The middle part of a small levelling blade's cutting edge. The blade is an acrylic panel 2.5 mm thick, leaning back 12°, and too soft to scrape soil itself. Datum is the cutting line, measured up the blade's face, and the blade's centreline.

The panel begins 2 mm above the cutting line. Two brackets pass through it, and their toes stand 0.6 mm proud of its face between 2 and 6.8 mm up. Their inner sides are 37 mm either side of the centreline, and this piece fits between them.

The edge takes 7 N from dry soil and the odd small stone. People set the blade by hand, so it must not cut fingers. The lift motors are near their limit, so every gram counts. One a year.

Wear calls for hard steel and the lift calls for little of it. Spring-hard 301 stainless, 0.6 thick, gives both: the strip weighs about 4 g. That thickness also brings its face level with the brackets' toes.

It is 73 long, which leaves 0.5 to each bracket, and 13 high. With 2 standing below the panel as the cutting edge, 11 remains to bond on the panel. Bonding needs no holes in the acrylic.

The blank is laser-cut flat from hard strip, then the bevel is ground at 25°. Both leave a burr that would cut fingers, so the strip is tumbled last to take it off. The bevel stops at a land 0.3 thick, so the edge scrapes soil but does not cut skin. The corners are rounded to 1 for the same reason.

CAD program (CadQuery, mm):

```python
"""Centre strip."""

from math import radians, tan
import cadquery as cq

BODY_HALF = 42
STRIP_H, STRIP_GAP = 13, 0.5
STRIP_T, STRIP_BEVEL, STRIP_LAND, STRIP_CORNER = 0.6, 25, 0.3, 1  # it scrapes soil and spares fingers
LUG_T = 5
LUG_X = BODY_HALF - LUG_T
CENTRE_STRIP = 2 * (LUG_X - STRIP_GAP)

length = CENTRE_STRIP

blank = (
    cq.Workplane("XY")
    .box(length, STRIP_H, STRIP_T, centered=(True, False, False))
    .edges("|Z")
    .fillet(STRIP_CORNER)
)
bevel = (
    cq.Workplane("YZ")
    .polyline([(0, STRIP_LAND), ((STRIP_T - STRIP_LAND) / tan(radians(STRIP_BEVEL)), STRIP_T), (0, STRIP_T)])
    .close()
    .extrude(length / 2, both=True)
)

result = blank.cut(bevel)
```
